A small robot arm stands on a hollow foot, open underneath. This part closes the opening, so that dust and fingers stay away from the wires and the circuit board inside.
- It sits in a round recess in the foot's underside, 61.6 across and 2.4 deep. The opening behind the recess is 50.3 across.
- Four M2 threads in the recess floor, on a 54.5 circle, 90° apart, 3.7 deep.
- Nothing may stand out below the foot, which rests flat on a bench.
- It comes off for service with a hex key.
- No load but its own weight and handling. Dry room.
- 300 a year.

A flat disc with four holes is a laser job, and 5052 sheet needs no finish in a dry room. I make it 61 across, which leaves 0.3 all round in the recess.

The thickness follows from the screws and the bench. A countersunk M2 head needs a cone about 1 mm deep, so a 2 mm sheet sinks it fully and keeps 1 mm of straight hole below. In a 2.4 recess that leaves 0.4 between plate and bench, so the foot rests on its own face and never on the cover. The holes are 2.4 for M2, countersunk to 4.5 after cutting. With an M2 x 5 screw, 3 mm reaches into the thread.

The part in FreeCAD (millimetres):

```python
"""Base plate, drawn upside down: z = 0 lies against the recess floor, and the countersunk face on top looks down at the bench in use."""

import math
import FreeCAD as App
import Part
from FreeCAD import Vector

CLEAR = {2: 2.4, 2.5: 2.9, 3: 3.4, 4: 4.5, 6: 6.6}
SUNK_HEAD = {2: 4.5, 2.5: 5.6}  # ISO 10642


def circle(pcd, n, start=0.0):
    """n places on a bolt circle."""
    return [(pcd / 2 * math.cos(a), pcd / 2 * math.sin(a)) for a in (math.radians(start + 360 * k / n) for k in range(n))]


PLATE = dict(d=61, thick=2, screws=circle(54.5, 4), m=2)

plate = Part.makeCylinder(PLATE["d"] / 2, PLATE["thick"])

hole_r = CLEAR[PLATE["m"]] / 2
head_r = SUNK_HEAD[PLATE["m"]] / 2
sink = head_r - hole_r  # 90 degree countersink
for x, y in PLATE["screws"]:
    plate = plate.cut(Part.makeCylinder(hole_r, PLATE["thick"] + 2, Vector(x, y, -1)))
    plate = plate.cut(Part.makeCone(hole_r, head_r, sink, Vector(x, y, PLATE["thick"] - sink)))

result = plate
Part.show(result)
```
